This link turns the corner between a robot's elbow joint and its forearm. Take the forearm's axis as Z and the elbow's axis as X; they cross at the origin.

- Elbow coupling: band face at X = −67.8 mm, facing −X. The mating collar has an 84.8 mm bore, a 96.8 mm crest and 20 tooth pitches, with none toward −Z.
- Forearm coupling: band face at Z = 70 mm, facing +Z. Bore 67.6 mm, crest 79.6 mm, 18 pitches, none toward +X.
- Both have 30° teeth and V-clamps with 15° flanks, 2.6 mm from the middle at the crest, under 12 mm bands. The necks behind them are 114 and 97 mm across.
- Wires pass from one coupling to the other.
- Up to 305 Nm about the elbow's axis when the brake slips.
- A port with an M3 screw near the forearm coupling.
- Dust and splashes; visible.
- 4,000 a year.

Wires and 305 Nm must both turn a right angle in a short space, so the part is a hollow bend with a 4 mm wall. Its sections fan out from the inner corner and shrink from the elbow's neck to the forearm's. The back is fuller than an ellipse.

The room inside is wider than both rims, so no solid core could be drawn out. A356 is gravity die-cast round a sand core, which narrows where it leaves through each rim. The rims are cast with 1 mm of stock, then turned, grooved and toothed; the rest is powder coated.

The weakest section is the clamp groove at the forearm, 73.6 mm outside and 67.6 mm inside. There 305 Nm gives about 27 MPa, low for this alloy. Each rim lacks one tooth, so the arm goes together one way only. The M3 port has a spot face of 5.8 mm, just behind the forearm's band.

CAD program (build123d, mm):

```python
"""Elbow piece."""

from dataclasses import dataclass
from functools import cache
from math import acos, cos, radians, sin, tan
from build123d import *

ELBOW_STEP = 131.2  # the forearm steps back from the upper arm
GRAVITY_STOCK = 1  # on gravity die castings
PITCH = {2: 0.4, 2.5: 0.45, 3: 0.5, 4: 0.7, 5: 0.8, 6: 1}
VEE = tan(radians(15))  # each flank of a clamp's 30 degree groove
TOOTH_FLANK = 30  # from the flange's face
TOOTH_PLAY = 0.2  # over the teeth's tips and between the faces, so that the flanks alone bear
CIRCLIP = {16: (15.2, 1, 2.2, 3.7), 22: (21, 1.2, 2.8, 4.2), 24: (22.9, 1.2, 3, 4.4), 30: (28.6, 1.5, 3.5, 5)}  # DIN 471, by shaft: groove, thick, back, lugs
GROOVE_PLAY = 0.1


@dataclass(frozen=True)
class Coupling:
    """A toothed rim below and a notched collar above, drawn together by a two-piece V-clamp under a rubber band. Radii; the band lies from z = 0 down."""
    neck: float
    outside: float  # over the band
    band: float  # width
    seat: float  # over the clamp
    bolt: float  # to the axes of the clamp's two screws
    crest: float  # of both flanges
    root: float
    bore: float
    flange: float  # from the band's middle to a flank, at the crest
    teeth: tuple  # count, height
    thread: int
    length: int
    ear: float  # from the clamp's split to a screw's head

    middle = property(lambda c: -c.band / 2)
    tips = property(lambda c: c.middle + c.teeth[1])
    face = property(lambda c: c.middle + TOOTH_PLAY)
    tooth_foot = property(lambda c: (c.teeth[1] + TOOTH_PLAY) / tan(radians(TOOTH_FLANK)))

    def flank(self, radius):
        return self.flange + VEE * (self.crest - radius)


WIDE = Coupling(neck=57, outside=57.5, band=12, seat=56.3, bolt=52, crest=48.4, root=45.4, bore=42.4, flange=2.6, teeth=(20, 1.2), thread=4, length=14, ear=6)
MIDDLE = Coupling(neck=48.5, outside=49, band=12, seat=47.8, bolt=43.4, crest=39.8, root=36.8, bore=33.8, flange=2.6, teeth=(18, 1.2), thread=4, length=14, ear=5)
SLIDE_RING = 1.5
COLLAR = 2.5  # shoulder of the output flange
LIP = 1.5  # behind the rear motor bearing
RIM_WEB = (4, 8)  # behind a cast or forged rim: thick at the bore and at the wall
SEAL_STOP = 1  # shoulder behind each lip seal
PORT_SCREW = (3, 4, 5.8, 0.4, 2.8)  # closes a port on each neck: thread, length, spot face and its depth, behind the band
PLATE = 4
POST = 8  # bearing plate to board
TIE_POST = (1.8, 7)  # radius, height
BOARD = 1.6
STANDOFF = (15, 10)  # under and over the rear plate
REAR_PLATE = 1.5
STAR = (1.5, 4, 5)  # thick, teeth, tooth width
HUB_FLANGE = (0.3, 1.2)  # of the brake hub: above the plate, thick
LINING = 0.8  # friction ring
BRAKE_SEAT = 1.8  # boss under the pin's collar
DISC = (0.6, 5.2)  # thick, above the board
RING = (4.6, 3)  # output encoder ring: wide, high
RING_GAP = 0.5
SENSOR = (10, 13, 3.2, 4)  # each of the output encoder's two heads: deep, wide, high, its screw to one side


@dataclass(frozen=True)
class Size:
    """One of the two joint sizes. Radii and heights in the module."""
    name: str
    coupling: Coupling
    barrel: float
    output: float  # the output flange's shoulder, below the port's axis
    port: float  # the port's face
    rim: float  # where the cap's sloping rim crosses the axis
    cap: tuple  # height, radius there, edge radius
    gear: tuple  # radius, rigid ring's radius, teeth's radius
    gear_z: tuple  # rigid ring's face, bearing's face, brim's back
    gear_screws: tuple  # into the housing: count, radius
    ring_screws: tuple  # into the rigid ring: count, radius
    gear_screw_lengths: tuple
    seal: tuple  # journal radius, width
    input_seal: tuple  # outside diameter, width
    v_ring: tuple  # wall, fitted height
    flange_plate: float
    floor: float
    stator: tuple  # radius, bore radius, end turns
    stack: tuple  # from, to
    top: float  # of the motor barrel
    bosses: tuple  # radius, angle
    bearing: tuple  # bore, outside, width, inner ring: diameters
    shaft: tuple  # radii: bore, end seats, rotor seat
    axle: tuple  # radii: bore, outside, interference in the flange
    board: tuple  # radius, flat on the port's side
    posts: float
    brake: float
    clutch: float  # radius of the friction rings
    disc_spring: tuple  # thick, fitted height, free height
    disc: float
    bundle: float  # radius of the room for the wires beside the board
    grip: tuple  # the grommet on the wires through the axle: radius of its bore, height of its stem
    wire_hole: float  # in the rear plate; the plugs pass it

    end = property(lambda s: SLIDE_RING - s.output)
    floor_top = property(lambda s: s.gear_z[2] + s.floor)
    front_bearing = property(lambda s: s.gear_z[2] + s.input_seal[1] + SEAL_STOP + 0.3)
    input_seat = property(lambda s: s.input_seal[0] / 2)
    datum = property(lambda s: s.input_seat - SEAL_STOP)
    output_seat = property(lambda s: s.gear[0] + SEAL_STOP)
    wave_z = property(lambda s: s.gear_z[0] + s.v_ring[1] + GROOVE_PLAY + CIRCLIP[2 * s.shaft[1]][1])
    yoke = property(lambda s: 0.88 * s.stator[0])
    tooth = property(lambda s: 0.18 * s.stator[1])
    plate_top = property(lambda s: s.top + PLATE)
    spring_z = property(lambda s: s.plate_top - LIP - 1)
    rear_bearing = property(lambda s: s.spring_z - s.bearing[2])
    star_z = property(lambda s: s.plate_top + sum(HUB_FLANGE) + LINING)
    clutch_top = property(lambda s: s.star_z + STAR[0] + LINING)
    clip_z = property(lambda s: s.clutch_top + s.disc_spring[1])
    pin_z = property(lambda s: s.plate_top + BRAKE_SEAT)
    axle_seat = property(lambda s: s.axle[1] - 0.3)
    board_z = property(lambda s: s.plate_top + POST)
    board_top = property(lambda s: s.board_z + BOARD)
    disc_z = property(lambda s: s.board_top + DISC[1])
    rear_z = property(lambda s: s.board_top + STANDOFF[0])
    ring_z = property(lambda s: s.rear_z - SENSOR[2] - RING[1] - RING_GAP)
    cap_seat = property(lambda s: s.rear_z + REAR_PLATE + STANDOFF[1])
    seal_z = property(lambda s: COLLAR + 0.5 - s.output)
    seal_top = property(lambda s: s.seal_z + s.seal[1])
    flange_z = property(lambda s: s.gear_z[0] - s.flange_plate)
    grease_z = property(lambda s: s.gear_z[1] - 3)
    sleeve = property(lambda s: s.shaft[1] + 3)
    disc_seat = property(lambda s: s.shaft[1] + 1)
    head_nose = property(lambda s: s.disc - 4)
    sensor_x = property(lambda s: -s.axle[1] - 1 - SENSOR[0] / 2)
    cooler_r = property(lambda s: s.posts - 2)
    tie_x = property(lambda s: s.board[1] - TIE_POST[0] - 0.3)


LARGE = Size("Large", WIDE, barrel=58, output=63.4, port=74.4, rim=41.5, cap=(66.5, 55, 5),
             gear=(55, 42.5, 32), gear_z=(-59, -49, -25), gear_screws=(12, 51), ring_screws=(16, 38.5), gear_screw_lengths=(30, 14), seal=(51, 4), input_seal=(32, 4), v_ring=(4, 6), flange_plate=6,
             floor=6.5, stator=(42.5, 26.5, 5), stack=(-10.5, 9.5), top=16, bosses=(46.5, 30), bearing=(25, 37, 7, 28.8),
             shaft=(10, 12, 15), axle=(8, 9.5, 0.03), board=(51, 46), posts=46, brake=33, clutch=21, disc_spring=(0.6, 1.1, 1.6), disc=25, bundle=2.7, grip=(1.8, 11), wire_hole=6.5)
ELBOW_PORTS = (ELBOW_STEP - LARGE.output, 70)  # to the elbow's output, to the forearm
ELBOW_WALL = 4
ELBOW_STRAIGHT = 11.5  # behind each port
ELBOW_FULL = 2.7  # of its back: 2 would be an ellipse


def polar(radius, angle, *z):
    return (radius * cos(radians(angle)), radius * sin(radians(angle)), *z)


def corners(points):
    """A closed outline as (start, end, centre or None). A third number on a point rounds that corner, or chamfers it if negative."""
    nodes = []
    for before, point, after in zip(points[-1:] + points[:-1], points, points[1:] + points[:1]):
        here = Vector(*point[:2])
        if len(point) == 2:
            nodes.append((here, None))
            continue
        back, on = (Vector(*before[:2]) - here).normalized(), (Vector(*after[:2]) - here).normalized()
        half = acos(back.dot(on)) / 2
        reach = point[2] / tan(half) if point[2] > 0 else -point[2]
        centre = here + (back + on).normalized() * (point[2] / sin(half)) if point[2] > 0 else None
        nodes += [(here + back * reach, centre), (here + on * reach, None)]
    return [(a, b, centre) for (a, centre), (b, _) in zip(nodes, nodes[1:] + nodes[:1]) if (b - a).length > 1e-6]


def outline(points, plane=Plane.XY):
    with BuildSketch(plane) as sketch:
        with BuildLine():
            for a, b, centre in corners(points):
                if centre is None:
                    Line(a, b)
                else:
                    ThreePointArc(a, centre + ((a + b) / 2 - centre).normalized() * (a - centre).length, b)
        make_face()
    return sketch.sketch


def turned(points, mode=Mode.ADD, at=Location()):
    """Revolves a half section of (radius, height) about the Z of a place."""
    add(at * revolve(outline(points, Plane.XZ), Axis.Z, mode=Mode.PRIVATE), mode=mode)


def ring(inside, outside, low, high):
    return [(inside, low), (outside, low), (outside, high), (inside, high)]


def place(origin, z_dir, x_dir=None):
    return Location(Plane(origin=origin, x_dir=x_dir, z_dir=z_dir))


def circle_of(count, radius, start=0.5):
    return [polar(radius, (k + start) * 360 / count) for k in range(count)]


def radial(radius, angle, z):
    return place(polar(radius, angle, z), polar(1, angle, 0), (0, 0, 1))


def holes(places, steps):
    """Holes against the Z of each place; steps are (diameter, depth) from the mouth inward."""
    section = [(0, -steps[0][1]), *((d / 2, -depth) for d, depth in steps)]
    cutter = revolve(outline(section + [(0, section[-1][1])] * (steps[-1][0] > 0), Plane.XZ), Axis.Z, mode=Mode.PRIVATE)
    add([at * cutter for at in places], mode=Mode.SUBTRACT)


def plain(d, depth, above=0.5):
    return [(d, -above), (d, depth)]


def port_hole(c, above=1):
    """Spot-faced, tapped, and drilled on through the neck behind a coupling."""
    d, length, spot_face, *_ = PORT_SCREW
    return [*plain(spot_face, 0, above), *plain(d, length + 1, 0), *plain(d - PITCH[d], c.neck - c.bore + 2, -length - 1)]


def tooth_angles(c):
    """The tooth on X and its notch are left out, so that a coupling shuts in one position only."""
    return [k * 360 / c.teeth[0] for k in range(1, c.teeth[0])]


def teeth(c):
    """Pointed ridges along the radius: they centre the coupling and carry its torque."""
    wide = c.tooth_foot + 1 / tan(radians(TOOTH_FLANK))
    ridge = extrude(outline([(-wide, c.middle - 1), (wide, c.middle - 1), (0, c.tips + TOOTH_PLAY)], Plane.YZ.offset(c.bore - 2)), c.crest - c.bore + 4, dir=(1, 0, 0), mode=Mode.PRIVATE)
    return [Rot(Z=angle) * ridge for angle in tooth_angles(c)]


def rim_section(c, z, up=1):
    """A rim's part of a half section, from its shoulder round to its bore, before groove and teeth are cut."""
    return [(c.crest, z - up * c.band), (c.crest, z + up * c.tips), (c.bore, z + up * c.tips)]


def clamp_groove(c, side):
    """Behind the flange of a collar (side 1) or a rim (-1)."""
    far, shoulder = c.crest + 1, c.middle + side * c.band / 2
    return [(c.root, shoulder), (c.root, c.middle + side * c.flank(c.root)), (far, c.middle + side * c.flank(far)), (far, shoulder)]


def cast_boss(c, at):
    """Leaves the end of a neck as a shoulder and a boss for the rim, with their stock."""
    boss, high, shoulder = c.crest + GRAVITY_STOCK, c.tips + GRAVITY_STOCK, GRAVITY_STOCK - c.band
    turned([(0, high), (boss, high), (boss + 0.3, shoulder, 1.5), (c.neck + 0.3, shoulder), (c.neck + 0.3, 3), (0, 3)], Mode.SUBTRACT, at)


def core_waist(c, at):
    """Narrows a sand core where it runs out through a rim."""
    bore = c.bore - GRAVITY_STOCK
    turned([(bore, 11), (bore, -c.band - RIM_WEB[0], 2), (c.neck - 1, -c.band - RIM_WEB[1]), (c.neck - 1, 11)], Mode.SUBTRACT, at)


def turn_rim(c, at):
    """Takes the stock off a cast rim."""
    turned([(0, -c.band), (c.bore - 2, -c.band), (c.bore, 2 - c.band), *rim_section(c, 0)[::-1], (c.neck + 0.3, -c.band), (c.neck + 0.3, 3), (0, 3)], Mode.SUBTRACT, at)


def cut_rim(c, at):
    turned(clamp_groove(c, -1), Mode.SUBTRACT, at)
    gaps = revolve(outline(ring(c.bore - 1, c.crest + 1, c.middle, c.tips + 1), Plane.XZ), Axis.Z, mode=Mode.PRIVATE).cut(*teeth(c))
    add(at * gaps, mode=Mode.SUBTRACT)


ELBOW_PORT = radial(MIDDLE.neck - PORT_SCREW[3], 0, ELBOW_PORTS[1] - MIDDLE.band - PORT_SCREW[4] - 1)


def elbow_rims():
    return (WIDE, place((-ELBOW_PORTS[0], 0, 0), (-1, 0, 0), (0, 0, -1))), (MIDDLE, Pos(Z=ELBOW_PORTS[1]))


@cache
def elbow_body(wall, past):
    """The bend from the elbow's output to the forearm, through sections that fan out from its crotch; each end runs on past its port's face."""
    start, finish, count = ELBOW_STRAIGHT - ELBOW_PORTS[0], ELBOW_PORTS[1] - ELBOW_STRAIGHT, 32

    def section(t, inset, shift=Vector()):
        a = radians(90 * t)
        crotch = Vector(start - (start + MIDDLE.neck) * sin(a), 0, WIDE.neck + (finish - WIDE.neck) * t - 1.5 * sin(2 * a))
        full = (sin(a) ** ELBOW_FULL + abs(cos(a)) ** ELBOW_FULL) ** (-1 / ELBOW_FULL)
        back = Vector(start + (MIDDLE.neck - start) * sin(a) * full, 0, finish - (finish + WIDE.neck) * cos(a) * full)
        deep, wide = (back - crotch) / 2, WIDE.neck + (MIDDLE.neck - WIDE.neck) * t * t * (3 - 2 * t) - inset
        points = [(crotch + back) / 2 + shift + (deep - deep.normalized() * inset) * x + Vector(0, wide * y, 0) for x, y in circle_of(count, 1, 0)]
        return Wire([Edge.make_spline(points, periodic=True, parameters=list(range(count + 1)))])

    bend = [section(k / 8, wall) for k in range(9)]
    first = section(0, wall, Vector(-ELBOW_PORTS[0] - past - start, 0, 0))
    last = section(1, wall, Vector(0, 0, ELBOW_PORTS[1] + past - finish))
    skins = [Shell.make_loft([first, bend[0]], True), Shell.make_loft(bend), Shell.make_loft([bend[-1], last], True)]
    return Solid(Shell([Face(first), *(face for skin in skins for face in skin.faces()), Face(last)]))


def elbow_skin():
    """As cast, with a boss for each rim."""
    bend = elbow_body(0, GRAVITY_STOCK)
    with BuildPart() as skin:
        add(bend)
        for c, at in elbow_rims():
            cast_boss(c, at)
    return skin.part


def elbow_core(wall=ELBOW_WALL):
    """The room inside, which narrows behind each rim and runs out through it."""
    bend = elbow_body(wall, 10)
    with BuildPart() as core:
        add(bend)
        for c, at in elbow_rims():
            core_waist(c, at)
    return core.part


skin, core = elbow_skin(), elbow_core()
with BuildPart() as elbow:
    add(skin)
    add(core, mode=Mode.SUBTRACT)
    for c, at in elbow_rims():
        turn_rim(c, at)
        cut_rim(c, at)
    holes([ELBOW_PORT], port_hole(MIDDLE))

result = elbow.part
```
